Please design the front body of a compressed-air vane drive, 1,500 a year. z runs rearward from its mounting face, x and y from the shaft's axis.

The machine has a 28 H8 hole and M5 screws on a 57 mm square. Other stations use two M5 screws, 40 mm apart, on any side. The room is 80 mm square.

A 15 x 24 x 5 bearing starts at z = -2.6; its outer ring's shoulder is 21 mm. Behind it, a 14 x 1.5 O-ring seals the 14 mm shaft. A vane sweeps a 49 mm round from z = 7 rearward, with 7 mm corners.

The next housing's 64 mm socket has its rim at z = 13.5 and its floor at 17, sealed by a 51 x 1 O-ring. Six M3 screws on a 58.5 mm circle, one at +y, reach z = 11. Two 3 m6 pins at x = ±4.4, y = -16.3 start at z = 2.8, and a 2 m6 dowel at x = -28.9 starts at 11.5.

Air: 10 bar. Bearing load: 810 N.

One solid piece keeps the bearing, chamber and mounting face true to each other. I mill the flange from square bar in 6061-T6, turn both sides, drill and tap, then anodise.

The flange is 70 mm square with rounded corners, which leaves at least 2.9 mm outside the M5 holes. At 12.5 mm thick, it has 3.75 mm of metal on each side of the edge threads. All four edges have them, so any side can be bolted down.

The bearing sits half inside the centring collar, which saves length. The collar's wall is still 2 mm. The 0.5 mm radius at the collar's foot is sunk into the mounting face, in a groove 1 mm wide and 0.5 mm deep round the collar. Standing on the face, it would hold the flange about 0.3 mm off a machine whose hole has a sharp edge. The seat is turned to 23.995 mm for a press fit, and beyond its shoulder a 0.5 mm relief keeps the housing off the inner ring.

The half chamber opens at its full 49 mm, so a lathe tool reaches the 7 mm corner. A 63.93 mm spigot enters the socket. The groove in its end is 0.75 mm deep and squeezes the 1 mm O-ring by a quarter. The M3 threads are 8 mm deep for 6 mm of screw.

CAD program (build123d, mm):

```python
"""Front housing."""

from math import cos, radians, sin, tan
from build123d import *

flange_w = 70
flange_t = 12.5
flange_corner_d = 91.5
flange_blend_r = 1.5
flange_chamfer = 0.5
face_hole_pitch = 57
edge_hole_pitch = 40
edge_thread_depth = 8
edge_drill_depth = 10.5
collar_d, collar_play = 28, 0.04  # centring collar, f8
collar_h = 2.6
body_d = 68
front_joint_z = 13.5
edge_break = 0.3
lead_in = 0.4
root_r = 0.5  # blend at the foot of the centring collar
root_groove_w = 1  # sinks that blend below the mounting face, and is as deep as its radius
collar_r = (collar_d - collar_play) / 2
m5_d, m5_pitch = 5, 0.8
m3_d, m3_pitch = 3, 0.5
countersink = 0.15  # a side, beyond the hole
pin_sink = 0.3  # lead-in where a pin goes in
drill_angle = 140
chamber_d = 49
chamber_w = 20
chamber_corner = 7
spigot_d = 64
spigot_h = 3.5
spigot_play = 0.07  # on the diameter, before anodising
seam_gap = 0.1  # at the outer seam: the screws close the inner faces, so that no air passes the lips there
joint_ring_d, joint_cord = 51, 1
joint_groove_w, joint_groove_depth = 1.5, 0.75
shaft_cord = 1.5
recess_w, recess_lead_in = 2.2, 0.5
shaft_ring_gap = 1.2  # radial room of a shaft O-ring
shaft_gap = 0.2  # radial, between the shaft and the walls that it passes
front_chamber_z = front_joint_z + spigot_h
front_floor_z = front_chamber_z - chamber_w / 2
screw_count = 6
screw_circle_d = 58.5
screw_thread_depth, screw_drill_depth = 8, 10
pin_seat_d, pin_pilot_d = 2.98, 2.8
pin_room = 0.6  # under a pin, which is pressed in to its height whatever its length
ream_run_out = 0.6
dowel_depth = 5.5
dowel_seat_d = 2
dowel_pilot_d = 1.8
dowel_circle_d = 57.8  # one and a half diameters inside the spigot's edge, and clear of the O-ring's groove
divider_pin_depth = 4.2
divider_pin_x, divider_pin_y = 4.4, 16.3
front_od = 24
front_w = 5
front_outer_d = 21
bearing_relief = 0.5  # the housing touches the outer ring only
seat_press = 0.005  # seats under size: M7 once anodised
front_seat_r = (front_od - seat_press) / 2
front_seat_z = front_w - collar_h
front_land_d = 14


def polar(r, angle):
    """The point at radius r, so many degrees round from the top."""
    return (-r * sin(radians(angle)), r * cos(radians(angle)))


screw_spots = [polar(screw_circle_d / 2, 360 / screw_count * k) for k in range(screw_count)]
dowel_spot = polar(dowel_circle_d / 2, 90)
pin_spots = [(side * divider_pin_x, -divider_pin_y) for side in (-1, 1)]
face_hole_spots = [(i * face_hole_pitch / 2, j * face_hole_pitch / 2) for i, j in ((1, 1), (-1, 1), (-1, -1), (1, -1))]


def drill_point(d):
    return d / 2 / tan(radians(drill_angle / 2))


def radial(angle, r, z, across=0):
    """A place on the outside whose own Z points away from the axis."""
    return Rot(0, 0, angle) * Pos(across, r, z) * Rot(-90, 0, 0)


edge_hole_places = [radial(angle, flange_w / 2, flange_t / 2, side * edge_hole_pitch / 2) for angle in range(0, 360, 90) for side in (-1, 1)]


def half_section(*points):
    """A sketch through (radius, z) points, to be revolved about Z."""
    with BuildSketch(Plane.XZ) as sketch:
        Polygon(*points, align=None)
    return sketch.sketch


def blend(r, z):
    """A ring that rounds the foot of a round of radius r against a face at z that looks toward -Z."""
    with BuildSketch(Plane.XZ) as sketch:
        with Locations((r, z)):
            Rectangle(root_r, root_r, align=(Align.MIN, Align.MAX))
        with Locations((r + root_r, z - root_r)):
            Circle(root_r, mode=Mode.SUBTRACT)
    with BuildPart() as ring:
        revolve(sketch.sketch, Axis.Z)
    return ring.part


def blind_hole(d, depth, pilot_d=None, pilot_depth=None, sink=countersink):
    """A countersunk hole down -Z: d to depth, then its pilot drill's diameter and point."""
    steps = [(pilot_d / 2, -depth), (pilot_d / 2, -pilot_depth)] if pilot_d else []
    tip = (pilot_depth or depth) + drill_point(pilot_d or d)
    with BuildPart() as hole:
        revolve(half_section((0, sink), (d / 2 + 2 * sink, sink), (d / 2, -sink), (d / 2, -depth), *steps, (0, -tip)), Axis.Z)
    return hole.part


def through_hole(d, length, sink=countersink):
    """A hole from z = 0 to length, countersunk at both ends."""
    mouth = d / 2 + 2 * sink
    with BuildPart() as hole:
        revolve(half_section((0, -sink), (mouth, -sink), (d / 2, sink), (d / 2, length - sink), (mouth, length + sink), (0, length + sink)), Axis.Z)
    return hole.part


def pressed_pin_hole(seat_d, pilot_d, depth):
    """Reamed for an m6 pin."""
    return blind_hole(seat_d, depth + pin_room, pilot_d, depth + pin_room + ream_run_out, pin_sink)


def chamber():
    """The room that one vane sweeps, about its middle."""
    with BuildPart() as room:
        Cylinder(chamber_d / 2, chamber_w)
        fillet(room.edges().filter_by(GeomType.CIRCLE), chamber_corner)
    return room.part


def spigot_profile(z):
    """(radius, z) from the outside of the body over the seam at z to the joint face on the spigot's end."""
    r, seam = (spigot_d - spigot_play) / 2, z - seam_gap
    return [(body_d / 2, seam - edge_break), (body_d / 2 - edge_break, seam), (r, seam), (r, z + spigot_h - lead_in), (r - lead_in, z + spigot_h)]


def seal_recess_profile(shaft_d, floor, way):
    """(radius, z) of a shaft seal's recess, from a chamber's floor into the wall."""
    r = shaft_d / 2 + shaft_ring_gap
    return [(shaft_d / 2 + shaft_cord, floor), (r, floor + way * recess_lead_in), (r, floor + way * recess_w), (shaft_d / 2 + shaft_gap, floor + way * recess_w)]


def joint_groove():
    """For a housing O-ring, below the joint face at 0."""
    mean_d = joint_ring_d + joint_cord
    return annulus(mean_d - joint_groove_w, mean_d + joint_groove_w, -joint_groove_depth, 0)


def flange_outline():
    with BuildSketch() as sketch:
        Rectangle(flange_w, flange_w)
        Circle(flange_corner_d / 2, mode=Mode.INTERSECT)
        fillet(sketch.vertices(), flange_blend_r)
    return sketch.sketch


def front_seat_profile():
    """(radius, z) from the collar's face through the bearing's seat and relief to the shaft's passage."""
    r, relief_z = front_land_d / 2 + shaft_gap, front_seat_z + bearing_relief
    return [(front_seat_r + edge_break, -collar_h), (front_seat_r, edge_break - collar_h), (front_seat_r, front_seat_z),
            (front_outer_d / 2, front_seat_z), (front_outer_d / 2, relief_z), (r + edge_break, relief_z), (r, relief_z + edge_break)]


def annulus(bore, outside, start, end, chamfered=None):
    """A ring; chamfered picks its inner (0) or outer (-1) edges."""
    with BuildPart() as ring:
        with BuildSketch(Plane.XY.offset(start)):
            Circle(outside / 2)
            Circle(bore / 2, mode=Mode.SUBTRACT)
        extrude(amount=end - start)
        if chamfered is not None:
            chamfer(ring.edges().filter_by(GeomType.CIRCLE).group_by(SortBy.RADIUS)[chamfered], edge_break)
    return ring.part


with BuildPart() as housing:
    extrude(flange_outline(), flange_t)
    chamfer(housing.edges().group_by(Axis.Z)[0], flange_chamfer)
    chamfer(housing.edges().group_by(Axis.Z)[-1], edge_break)
    # Centring collar, body and spigot
    revolve(half_section((0, -collar_h), (collar_r - lead_in, -collar_h), (collar_r, lead_in - collar_h), (collar_r, 0), (0, 0)), Axis.Z)
    add(annulus(2 * collar_r, 2 * (collar_r + root_groove_w), 0, root_r), mode=Mode.SUBTRACT)
    add(blend(collar_r, root_r))
    revolve(half_section((0, flange_t), (body_d / 2, flange_t), *spigot_profile(front_joint_z), (0, front_chamber_z)), Axis.Z)
    with Locations((0, 0, front_chamber_z)):
        add([chamber(), joint_groove()], mode=Mode.SUBTRACT)
    revolve(half_section((0, -collar_h), *front_seat_profile(), *seal_recess_profile(front_land_d, front_floor_z, -1)[::-1], (0, front_floor_z)), Axis.Z, mode=Mode.SUBTRACT)
    # Mounting threads
    with Locations(*face_hole_spots):
        add(through_hole(m5_d, flange_t), mode=Mode.SUBTRACT)
    with Locations(*edge_hole_places):
        add(blind_hole(m5_d, edge_thread_depth, m5_d - m5_pitch, edge_drill_depth), mode=Mode.SUBTRACT)
    # Housing screws, dowel and divider pins
    with Locations(*[(*spot, front_chamber_z) for spot in screw_spots]):
        add(blind_hole(m3_d, screw_thread_depth, m3_d - m3_pitch, screw_drill_depth), mode=Mode.SUBTRACT)
    with Locations((*dowel_spot, front_chamber_z)):
        add(pressed_pin_hole(dowel_seat_d, dowel_pilot_d, dowel_depth), mode=Mode.SUBTRACT)
    with Locations(*[(*spot, front_floor_z) for spot in pin_spots]):
        add(pressed_pin_hole(pin_seat_d, pin_pilot_d, divider_pin_depth), mode=Mode.SUBTRACT)

result = housing.part
```
